- Job: keep the output flange of a robot joint seated in its crossed roller bearing.
- Datum: front face of the bearing's inner ring, z = 0. That ring is 35 mm inside and 40.2 mm outside, and turns with the flange.
- The flange has a step at z = −0.15 with four M2 threads on radius 16 at 45, 135, 225 and 315°.
- Inside them its raised face reaches z = 3: a core of radius 13.7, six lobes of radius 2.25 centred on radius 13.5 every 60° from 0°, and three of radius 3 centred on radius 12 at 90, 210 and 330°, with inside corners of radius 2.
- A standing cap surrounds the place with a 38 mm bore up to z = 1.25.
- A link is bolted flat on the raised face; nothing may stand above it.
- Tilting moment 8.8 N m. Dry, indoors. 3,000 a year.

Only a narrow band is free between the flange's lobes and the standing cap, and the piece must press on the bearing ring without touching that cap. I turn it from 6061-T6 to 37.5 mm. That clears the cap by 0.25 mm all round and overlaps the inner ring by 1.25 mm.

It is 2.6 mm thick, so that its front face and the screw heads lie 0.4 mm below the flange's face. A 3 mm ring would be flush, which leaves nothing for tolerances: to ISO 2768-m the ring may be 0.1 mm too thick and the flange's face, 8 mm above the shoulder behind the bearing, 0.2 mm too low, so the ring could stand 0.3 mm above the face and hold the link off it. At 2.6 mm it still lies 0.1 mm below in that case. Its rear face is flat: the flange's step lies 0.15 mm lower, so the screws' whole force goes into the bearing.

The opening is milled to follow the lobes with a 0.1 mm gap, which keeps as much metal as possible for the four countersunk M2 screws. Under the tilting moment the worst screw sees about 275 N (8.8 / (2 × 0.016)), or 133 MPa in its thread. Anodising protects the visible face.

The model, in CadQuery:

```python
"""Retaining ring."""

import math

import cadquery as cq

EDGE = 0.2
LEAD = 0.3
CLEAR = {1.6: 1.8, 2: 2.2, 2.5: 2.7, 3: 3.2}  # ISO 273, fine, but medium for M1.6
MOUNT_ANGLES = (0, 60, 120, 180, 240, 300)
DIAGONALS = (45, 135, 225, 315)
SINK_RIM = 0.2
RING_SCREW = (2, 6, 3.7, 1.3)
M2 = 0.5
SUN2 = 12
PLANET2 = 36
ORBIT2 = M2 * (SUN2 + PLANET2) / 2
PIN2_ANGLES = (90, 210, 330)
RETAINER_D, RETAINER_T, RETAINER_SCREW_R, RETAINER_GAP = 37.5, 2.6, 16, 0.1  # stays below the flange's face, at z = 3, at any tolerance
FLANGE_CORE_R = 13.7
LOBE_FILLET = 2
OUTPUT_R = 13.5
LOBE_R = 2.25
PIN_LOBE_R = 3


def around(radius, angles):
    return [(radius * math.cos(math.radians(angle)), radius * math.sin(math.radians(angle))) for angle in angles]


def sink_d(screw):
    return screw[2] + 2 * SINK_RIM


def lobed_core(height, gap=0):
    """The flange's lobed core, with its inside corners filled."""
    core_r = FLANGE_CORE_R + gap
    core = cq.Workplane("XY").circle(core_r).extrude(height)
    mounts = cq.Workplane("XY").pushPoints(around(OUTPUT_R, MOUNT_ANGLES)).circle(LOBE_R + gap).extrude(height)
    pins = cq.Workplane("XY").pushPoints(around(ORBIT2, PIN2_ANGLES)).circle(PIN_LOBE_R + gap).extrude(height)
    return (
        core.union(mounts)
        .union(pins)
        .edges("|Z")
        .filter(lambda e: abs(math.hypot(e.Center().x, e.Center().y) - core_r) < 0.01)
        .fillet(LOBE_FILLET - gap)
    )


ring = (
    cq.Workplane("XY")
    .circle(RETAINER_D / 2)
    .extrude(RETAINER_T)
    .faces("<Z")
    .edges()
    .chamfer(EDGE / 2)
    .faces(">Z")
    .edges()
    .chamfer(LEAD)
    .cut(lobed_core(RETAINER_T, RETAINER_GAP))
)

result = (
    ring.faces(">Z")
    .workplane(origin=(0, 0, RETAINER_T))
    .pushPoints(around(RETAINER_SCREW_R, DIAGONALS))
    .cskHole(CLEAR[2], sink_d(RING_SCREW), 90)
)
```
